An operator winds a machine table's tilt with this hand crank, which drives through a friction clutch in its hub. The hub turns on a 17.94 mm journal, and two rings of 27 mm outside diameter grip it between faces 6 mm apart. Outboard of the outer ring come a 27 mm washer, 25 mm springs and an M12 nut, 24 mm in all with the ring. The clutch slips at 10 Nm, which the hand should reach with no more than 90 N. A bought handle has an M8 shank 13 mm long. The hub's inner face is the datum: beyond 95 mm from the axis a neighbouring handle can reach 35 mm outboard of it, and nothing may pass 170 mm from the axis. It may be dropped on a concrete floor. The shop makes 40 a year.

A radius of 115 mm turns the 10 Nm slip torque into 87 N at the hand. The curved arm with a boss at each end suits a sand casting, and ductile iron survives a fall that could snap grey iron.

The hub is 36 mm across and 24 mm long. It is reamed to 18 mm and bored out to 28 mm from outside, which leaves the 6 mm web for the clutch and a 4 mm wall round washer and springs. The nut stands about 6 mm out of the hub, within reach of a socket.

The arm sweeps outwards, so the handle's boss starts 46 mm from the hub's inner face and passes the neighbouring handle. Its oval section tapers from 28 × 15 mm to 17 × 11 mm as the bending falls. The boss is 24 mm across and 16 mm thick, tapped M8 right through for the 13 mm shank.

The model, in CadQuery:

```python
"""Crank."""

import cadquery as cq

PX = (1, 0, 0)
PY = (0, 1, 0)
CRANK_R, CRANK_SET, CRANK_HUB_D, CRANK_HUB_L, CRANK_EYE_D, CRANK_EYE_L = 115, 46, 36, 24, 24, 16
CLUTCH_BORE = 18
CLUTCH_ROOM = 28
CLUTCH_WEB = 6
HANDLE_D = 8

CRANK_END = CRANK_SET + CRANK_HUB_L - CRANK_EYE_L / 2


def crank_casting():
    root, eye = (0, 0, CRANK_HUB_L / 2), (CRANK_R, 0, CRANK_END - CRANK_EYE_L / 2)
    path = cq.Workplane("XY").spline([root, eye], tangents=[PX, PX])
    arm = path.val()
    sections = []
    for t, width, thickness in ((0, 28, 15), (0.5, 22, 13), (1, 17, 11)):
        plane = cq.Plane(origin=arm.positionAt(t), xDir=PY, normal=arm.tangentAt(t))
        sections.append(cq.Workplane(plane).ellipse(width / 2, thickness / 2).val())
    web = cq.Workplane("XY").newObject(sections).toPending().sweep(path, multisection=True)
    hub = cq.Workplane("XY").circle(CRANK_HUB_D / 2).extrude(CRANK_HUB_L)
    boss = (
        cq.Workplane("XY", origin=(CRANK_R, 0, CRANK_END - CRANK_EYE_L))
        .circle(CRANK_EYE_D / 2)
        .extrude(CRANK_EYE_L)
    )
    return web.union(hub).union(boss)


result = (
    crank_casting()
    # handle
    .copyWorkplane(cq.Workplane("XY", origin=(CRANK_R, 0, CRANK_END)))
    .hole(HANDLE_D, CRANK_EYE_L + 3)
    # clutch
    .copyWorkplane(cq.Workplane("XY", origin=(0, 0, CRANK_HUB_L)))
    .cboreHole(CLUTCH_BORE, CLUTCH_ROOM, CRANK_HUB_L - CLUTCH_WEB, CRANK_HUB_L)
)
```
